Cold water, down to 8 °C, stands in the steel tank of our chiller in rooms of up to 30 °C. I need insulation for the tank's underside, to save cooling and reduce condensation. 400 a year.

Datum: cabinet's front left corner on the floor; x right, y back, z up, mm.
- Tank underside: flat, z = 346.2, x 26 to 290, between end walls at y = 98 and 460.
- Drip tray below: floor at z = 339.2. Overflow and condensation must be able to run across it to the drain at (140, 370).
- Bosses on the tray, 5 high: one at (75, 245), 35 across at the foot and 30 at the top, with the tank's outlet through it; two at (73, 115) and (73, 145), 19 at the foot and 14 at the top.
- Overflow pipe: 16 across at (140, 370), ending at z = 343.2.

The insulation goes on before the tank is lowered onto the tray, and can't be reached afterwards.

Only 7 mm lie between tank and tray, and water has to run through that space. I use 6 mm of foam and leave 1 mm free above the tray's floor.

It is closed-cell EPDM, because an open foam would soak up the water that runs beneath it. With about 0.04 W/m K, the heat that comes in at worst is 0.264 × 0.362 × 0.04 × 22 / 0.006 = 14 W, small beside a chiller's duty. The sheet is self-adhesive and sticks to the tank, so the gap under it stays open.

It covers the full 264 by 362 mm between the end walls. The holes are 36 mm over the large boss and 20 mm over the two small ones. At the foam's lower face that leaves 1 mm all round, so the tank can be lowered without catching. A 20 mm hole keeps the foam 2 mm away from the overflow pipe. A steel-rule die cuts outline and holes in one stroke.

CAD program (build123d, mm):

```python
"""Floor foam."""

from math import cos, radians
from build123d import *

UP = (0, 0, 1)
DOWN = (0, 0, -1)
LEFT = (-1, 0, 0)
BACK = (0, 1, 0)
HANGING = (Align.CENTER, Align.CENTER, Align.MAX)
W = 400
D = 550
TOP = 525
T, BASE_T = 1.2, 2  # sheet, bent at an inside radius of one thickness
INSET = 12
SEAM_INSET = 16
FLOOR = 72
DECK = 336
DECK_TOP = DECK + T
M4_CLEAR = 5
COLUMN_W = 85
HOOD_X = (COLUMN_W + W) / 2
CORE_X, CORE_L, CORE_Z = 215, 260, (FLOOR + DECK) / 2
CORE_BACK = 160
FIN_Y = 92
TUBE_PITCH = 30
SOCKET = 7
TUBES = [((-1) ** i * TUBE_PITCH * cos(radians(30)) / 2, (7.5 - i) * TUBE_PITCH / 2) for i in range(16)]
FAN_CIRCLE = 250
FAN_BOLTS = [tuple(place.position)[:2] for place in PolarLocations(FAN_CIRCLE / 2, 4, 45)]
FAN_AT = (CORE_X, CORE_BACK + T, CORE_Z)
LANE_X = 382
BAY_Y = 510
HOT_TEE = (240, BAY_Y, 180)
TEE_ARM = 13
SOLENOID_L = 110
DRIER_L = 80
DRIER_Y = 426
CLIP_T = 1.2
CLIP_REACH = 17
LINE_REACH = 14
PILLAR_L = 16
CAPILLARY_PITCH = 3
CAPILLARY_TURNS = 10.5
CAPILLARY_Z = 471.2
DRIER_Z = CAPILLARY_Z + CAPILLARY_TURNS * CAPILLARY_PITCH
SOLENOID_Z = HOT_TEE[2] + TEE_ARM - SOCKET
POST_Y = BAY_Y + 9
SOLENOID_HOLES = [(-6, SOLENOID_L / 2 + z) for z in (-8, 8)]
CORE_IN, CORE_OUT = [(FIN_Y + y, CORE_Z + z) for y, z in (TUBES[0], TUBES[-1])]
FEED_CLIPS, LIQUID_CLIPS = [(LANE_X, y, CORE_IN[1]) for y in (180, 450)], [(LANE_X, y, CORE_OUT[1]) for y in (230, 480)]
TRAY_T = 2
TRAY_FLOOR = DECK_TOP + TRAY_T
TANK_X0, TANK_X1, TANK_Y0, TANK_Y1, TANK_Z, RIM_Z = 26, 290, 98, 460, TRAY_FLOOR + 7, 460  # 8 L of water stand at z = 435
STANDPIPE = (16, 1)
TANK_X, TANK_Y, TANK_W, TANK_L = (TANK_X0 + TANK_X1) / 2, (TANK_Y0 + TANK_Y1) / 2, TANK_X1 - TANK_X0, TANK_Y1 - TANK_Y0
RIM_INSET = 11
FOAM = 6
SQUEEZED = 2
LID_Z = RIM_Z + SQUEEZED
LID_TOP = LID_Z + T
COLUMN_X = COLUMN_W / 2
VALVE_Z = 299
LOCK_SCREWS = [(24, -14), (24, 14)]
PUMP_X = 75
PUMP_Y = 425
PUMP_AXIS = 55
PUMP_HEAD = -65
PUMP_IN = (PUMP_X, PUMP_Y + PUMP_HEAD - 15, FLOOR + PUMP_AXIS)
PUMP_DRAIN = (*PUMP_IN[:2], PUMP_IN[2] - 34)
TANK_OUT, TRAY_OUT, TANK_RETURN = (PUMP_X, 245, TANK_Z), (140, 370, DECK_TOP), (140, TANK_Y1 + T, 370)
PORTS = [(x, D - T, z) for x, z in ((COLUMN_X, VALVE_Z), TANK_RETURN[::2], (TRAY_OUT[0], 240), (TRAY_OUT[0], PUMP_DRAIN[2]))]  # outlet, return, overflow, drain
WALL_X = 314
CORE_FLANGES = [CORE_X + side * (CORE_L / 2 + INSET) for side in (-1, 1)]
SCREWS = {
    "core foot": (DOWN, [(x, y, FLOOR - BASE_T) for x in CORE_FLANGES for y in (105, 145)]),
    "core top": (UP, [(x, y, DECK_TOP) for x in CORE_FLANGES for y in (115, 145)]),
    "shroud": (BACK, [(x, CORE_BACK + T, CORE_Z + z) for x in CORE_FLANGES for z in (-95, 95)]),
    "fan": (BACK, [(CORE_X + x, FAN_AT[1] + 3, CORE_Z + z) for x, z in FAN_BOLTS]),
    "rear low": (BACK, [(x, D - T, FLOOR - 13.5) for x in (60, W / 2, W - 60)]),
    "rear deck": (BACK, [(x, D - T, DECK_TOP - INSET) for x in (80, W / 2, W - 80)]),
    "post foot": (UP, [(HOT_TEE[0], POST_Y + INSET, FLOOR + T)]),
    "post top": (UP, [(HOT_TEE[0], POST_Y + INSET, DECK_TOP)]),
    "solenoid": (BACK, [(HOT_TEE[0] + x, POST_Y + T, SOLENOID_Z + z) for x, z in SOLENOID_HOLES]),
    "feed clips": (DOWN, [(x - LINE_REACH, y, DECK_TOP - PILLAR_L - 2 * CLIP_T) for x, y, _ in FEED_CLIPS]),
    "liquid clips": (UP, [(x - LINE_REACH, y, FLOOR - BASE_T + PILLAR_L + 2 * CLIP_T) for x, y, _ in LIQUID_CLIPS]),
    "port locks": (BACK, [(x + across, y + BASE_T, z + up) for x, y, z in PORTS for across, up in LOCK_SCREWS]),
    "tank": (UP, [(TANK_X + x, y, TRAY_FLOOR + T) for y in (TANK_Y0 - 24, TANK_Y1 + 24) for x in (-70, 70)]),
    "lid sides": (UP, [(x, TANK_Y + y, LID_TOP) for x in (TANK_X0 - RIM_INSET, TANK_X1 + RIM_INSET) for y in range(-150, 151, 75)]),
    "lid ends": (UP, [(TANK_X + x, y, LID_TOP) for y in (TANK_Y0 - RIM_INSET, TANK_Y1 + RIM_INSET) for x in (-80, 0, 80)]),
    "wall foot": (UP, [(WALL_X + INSET, y, DECK_TOP + T) for y in (100, 150, 410, 500)]),
    "wall rear": (BACK, [(WALL_X + INSET, D - T, z) for z in (365, 485)]),
    "drier": (LEFT, [(WALL_X - 2 * CLIP_T, DRIER_Y + DRIER_L / 2, DRIER_Z - CLIP_REACH)]),
    "column rear": (BACK, [(COLUMN_X, D - T, TOP - SEAM_INSET)]),
    "hood rear": (BACK, [(HOOD_X + x, D - T, TOP - SEAM_INSET) for x in (-115, 115)]),
    "seam": (LEFT, [(COLUMN_W - T, SEAM_INSET, z) for z in (120, 332)] + [(COLUMN_W - T, y, TOP - SEAM_INSET) for y in (90, 300, 510)]),
    "right rear": (BACK, [(W - 14, D, z) for z in (100, 295, 490)]),
    "left rear": (BACK, [(14, D, z) for z in (100, 295, 490)]),
}


def pierce(places, d=M4_CLEAR, t=T):
    with Locations(*places):
        Cylinder(d / 2, t, align=HANGING, mode=Mode.SUBTRACT)


def pad(size, t, holes=(), d=M4_CLEAR):
    with BuildPart() as part:
        with BuildSketch():
            RectangleRounded(*size, 1)
        extrude(amount=t)
        if holes:
            pierce([(x, y, t) for x, y in holes], d, t)
    return part.part


TRAY_BOSSES = [(TANK_OUT[:2], 30), *[(point[:2], 14) for point in SCREWS["core top"][1][:2]]]  # round the suction hose, and over two screws

with BuildPart() as foam:
    add(Pos(TANK_X, TANK_Y, TANK_Z - FOAM) * pad((TANK_W, TANK_L), FOAM))
    for point, d in TRAY_BOSSES:
        pierce([(*point, TANK_Z)], d + FOAM, FOAM)
    pierce([(*TRAY_OUT[:2], TANK_Z)], STANDPIPE[0] + 4, FOAM)

result = foam.part
```
